- Shuts the gear case of a floor robot's side brush, steadies its shafts and carries the motor.
- Datum: output axis, x toward the motor, z from the case's floor, mm.
- Case: rim at z 13.6; outline of radius 17.2 round x 0 and x 52.2, wall 2. Bosses for four countersunk 2.2 screws at x 8.7 and 43.5, y ±14.5.
- Gear pins: 2 in diameter, at x 17.4 and 34.8, tops at z 14.6. The gears on them end at z 8.8 and 12.8 and must turn freely.
- Output gear's stub: 5.6 in diameter, end at z 14.4.
- Motor at x 52.2, outside the case: 24.4 can, centring boss 6.4 x 1.7, two M3 threads at y ±8.5.
- Brush torque 0.05 N m, stalled 0.25 N m.
- 50,000 a year, in dust.

A stalled brush loads the last mesh with 0.25 / 0.0138 = 18 N, which pushes the shafts aside. The lid holds their free ends, so it is moulded in glass-filled nylon, which is stiff enough to keep the centre distances.

It is a 2 mm plate of the case's outline. A lip 0.6 mm deep locates it inside the wall with 0.15 mm of play, so the screws needn't align it. Two bosses come down to z 9 and 13, which leaves 0.2 mm above each gear. Their 2.06 mm bores have wide lead-ins, because both pins and the output stub must be found blind as the lid goes on. The stub runs in a 5.85 mm bore, lengthened by a 1.6 mm collar.

The motor centres in a 6.5 mm hole, and its two screws go in from inside before the lid is closed. All bores for the gears are blind, so no dust gets in there.

CAD program (CadQuery, mm):

```python
"""Brush gear lid."""

import cadquery as cq

DRAFT = 0.6
SMALL_CLEAR = 2.4
SMALL_BOSS_D = 4.8
SUNK_D = 4.2
MODULE = 0.6
PINION_N = 12
WHEEL_N = 46
STAGE = MODULE * (PINION_N + WHEEL_N) / 2
TRAIN = (STAGE, 2 * STAGE, 3 * STAGE)  # second cluster, first cluster and motor, from the output
SMALL_W = 5
BIG_W = 3.5
CLUSTER_W = (0.3, 4.3)  # where the second and first cluster begin, above the case's floor
CASE_T, CASE_H, CASE_R = 2, 13.6, 17.2
CASE_SCREWS = [(x, s * 14.5) for x in (STAGE / 2, 2.5 * STAGE) for s in (1, -1)]
PIN_D, PIN_L, PIN_SINK, PIN_PLAY = 2, 15.8, 1.2, 0.2  # needle roller DIN 5402 2 x 15.8, which is never longer
STUB_D = 5.6
MOTOR_BOSS_D, MOTOR_SCREW_Y, MOTOR_SCREW_D = 6.4, 8.5, 3


def train_shape(z, by=0):
    """The lid's outline at height z, grown by an offset."""
    r = CASE_R + by
    return cq.Workplane("XY", origin=(0, 0, z)).center(TRAIN[2] / 2, 0).slot2D(TRAIN[2] + 2 * r, 2 * r)


def socket(d, mouth, end, size):
    """A blind hole upward from the mouth, with a chamfer round the mouth."""
    return (
        cq.Workplane("XZ")
        .polyline([(0, mouth), (d / 2 + size, mouth), (d / 2, mouth + size), (d / 2, end), (0, end)])
        .close()
        .revolve(360, (0, 0), (0, 1))
    )


lid = train_shape(CASE_H).extrude(CASE_T)

# locating lip
lip = (
    train_shape(CASE_H, -CASE_T - 0.15)
    .extrude(-0.6)
    .cut(train_shape(CASE_H, -CASE_T - 1.15).extrude(-0.6))
    .cut(
        cq.Workplane("XY", origin=(0, 0, CASE_H))
        .pushPoints(CASE_SCREWS)
        .circle((SMALL_BOSS_D + 0.6) / 2)
        .extrude(-0.6)
    )
)
lid = lid.union(lip)

# pin bosses
for x, w in zip(TRAIN, CLUSTER_W):
    mouth = w + SMALL_W + BIG_W + 0.2
    boss = cq.Workplane("XY", origin=(x, 0, CASE_H)).circle(4.6 / 2).extrude(mouth - CASE_H, taper=DRAFT)
    hole = socket(PIN_D + 0.06, mouth, PIN_L - PIN_SINK + PIN_PLAY, 0.5).translate((x, 0, 0))
    lid = lid.union(boss).cut(hole)

# output stub
stub = cq.Workplane("XY", origin=(0, 0, CASE_H)).circle((STUB_D + 3.4) / 2).extrude(-1.6)
lid = lid.union(stub).cut(socket(STUB_D + 0.25, CASE_H - 1.6, CASE_H + 0.95, 0.6))

# countersunk 2.2 screws
lid = (
    lid.faces(">Z")
    .workplane(origin=(0, 0, 0))
    .pushPoints(CASE_SCREWS)
    .cskHole(SMALL_CLEAR, SUNK_D, 90)
)

# motor holes
lid = (
    lid.faces(">Z")
    .workplane(origin=(TRAIN[2], 0, 0))
    .hole(MOTOR_BOSS_D + 0.1)
    .faces(">Z")
    .workplane(origin=(TRAIN[2], 0, 0))
    .pushPoints([(0, MOTOR_SCREW_Y), (0, -MOTOR_SCREW_Y)])
    .hole(MOTOR_SCREW_D + 0.3)
)

result = lid
```
